Please design the small sliding piece between a helicopter's swashplate and its fixed guide. It keeps the swashplate's outer ring from being dragged round with the rotor.

The ring carries a nylon pin, 1.5 mm in diameter, that points straight out from the mast and ends 25 mm from it. The guide is an upright nylon plate, centred 20.5 mm from the mast and 1.6 mm thick at most, with a vertical slot, open at the top and 2.7 mm wide at its narrowest. The pin moves up and down in the slot and tilts 15 degrees each way. As it tilts, the point where it crosses the plate shifts along the pin, to 22.4 mm at the furthest.

The piece must stay in the slot without any fixing to the pin. Force is well under 1 N, but the motion never stops in flight. 20,000 a year.

A bare nylon pin rubbing in a nylon slot would wear both, so I put a steel bobbin between them. It turns and slides on the pin, and its two flanges keep it on the plate.

The body is 2.6 mm in diameter, 0.1 mm less than the slot. The bore is 1.7 mm, loose on the pin so that it never binds. The flanges are 4 mm across and overlap the slot's edges.

The gap between the flanges follows from the tilt. Beside the slot the flanges lie over the plate up to 1.5 mm above and below the bobbin's axis. At 15 degrees a 2.8 mm gap leaves 1.4 cos 15 - 1.5 sin 15 = 0.96 mm there on each side of the plate's middle, and the plate needs 0.8. Overall length is 4 mm, so at the furthest point the bobbin's end is at 24.4 mm, still on the pin.

It is drilled, grooved and parted from bar in one holding, then tumbled, since a burr would cut the nylon.

The model, in build123d:

```python
"""Guide roller. A bobbin that floats on the outer ring's pin and runs in the guide's slot.
Z runs along the pin, with the origin in the bobbin's middle."""

from build123d import *

ROLLER_BORE, ROLLER_D, ROLLER_FLANGE_D, ROLLER_GAP, ROLLER_L = 1.7, 2.6, 4, 2.8, 4


def outline(points, plane=Plane.XY, radius=0):
    """A closed polygon, its corners rounded by radius."""
    area = sum(a[0] * b[1] - b[0] * a[1] for a, b in zip(points, [*points[1:], points[0]]))
    with BuildSketch(plane) as sketch:
        Polygon(*(points if area > 0 else points[::-1]), align=None)
        if radius:
            fillet(sketch.vertices(), radius)
    return sketch.sketch


def both_sides(points):
    return [*points, *((x, -y) for x, y in reversed(points))]


with BuildPart() as roller:
    half = [(ROLLER_BORE / 2, ROLLER_L / 2), (ROLLER_FLANGE_D / 2, ROLLER_L / 2), (ROLLER_FLANGE_D / 2, ROLLER_GAP / 2), (ROLLER_D / 2, ROLLER_GAP / 2)]
    revolve(outline(both_sides(half), Plane.XZ), Axis.Z)

result = roller.part
```
